A cover is needed over the jaw slot of a pneumatic gripper, against chips and coolant. The datum is the middle of the body's top face.

- The top is 65 mm in x by 90 mm in y. The slot is 19 mm wide and runs the whole way along y.
- Two jaws, 18.92 mm wide, come up through the slot; when shut they reach in to 16.4 mm from the middle, and they swing outward.
- With the jaws open, their lobes rise to 0.9 mm below the top face, under the cover.
- Fingers 28 mm wide swing over the slot's edges. Their ends sweep a radius of 26.5 mm about pivots at y = ±34, 22.5 mm below the top.
- M4 threads, 8.5 mm deep, lie at x = ±23, y = ±33.
- Work may slide past 8.5 mm above the top.
- It comes off for greasing every million cycles. 300 a year.

The sweeping fingers decide the thickness. A 1 mm plate has its outer edge 25.7 mm from the pivot and clears them by about 0.8 mm; a 2 mm plate would leave no safe room. One millimetre of DC01 is stiff enough to bridge a 19 mm slot.

It is a flat outline, so it is laser cut, then tumbled to take off the burr and blackened.

The plate is 64 × 89 mm, half a millimetre inside the body all round. From each end a notch 19.8 mm wide runs in to 15.5 mm from the middle. That leaves 0.4 mm beside each jaw and 0.9 mm in front of it when shut, and the bridge between the notches covers the middle of the driving parts. Their ends, with the drive pins at y = ±20, lie under the notches. The shut jaws cover them there, but with the jaws open chips and coolant can fall in through the notches, which the plate can't close because the jaws swing through them. So the jaws must be kept shut wherever chips and coolant fly. All corners have a 1 mm radius.

Four 4.5 mm holes take M4 button-head screws, whose low heads stay under the passing work.

The part in build123d (millimetres):

```python
"""Shield plate."""

from build123d import *

CLEARANCE = {3: 3.4, 4: 4.5, 6: 6.6, 8: 9, 10: 11}
BODY_W = 65
BODY_D = 90
SLOT_W = 19
SHIELD_W, SHIELD_D, SHIELD_T, SHIELD_R = BODY_W - 1, BODY_D - 1, 1, 1
NOTCH_W, NOTCH_Y = SLOT_W + 0.8, 15.5
SHIELD_SCREW_X, SHIELD_SCREW_Y = 23, 33
SHIELD_M = 4

with BuildPart() as shield:
    with BuildSketch() as flat:
        Rectangle(SHIELD_W, SHIELD_D)
        with GridLocations(0, SHIELD_D, 1, 2):
            Rectangle(NOTCH_W, SHIELD_D - 2 * NOTCH_Y, mode=Mode.SUBTRACT)
        fillet(flat.vertices(), SHIELD_R)
        with GridLocations(2 * SHIELD_SCREW_X, 2 * SHIELD_SCREW_Y, 2, 2):
            Circle(CLEARANCE[SHIELD_M] / 2, mode=Mode.SUBTRACT)
    extrude(amount=SHIELD_T)

result = shield.part
```
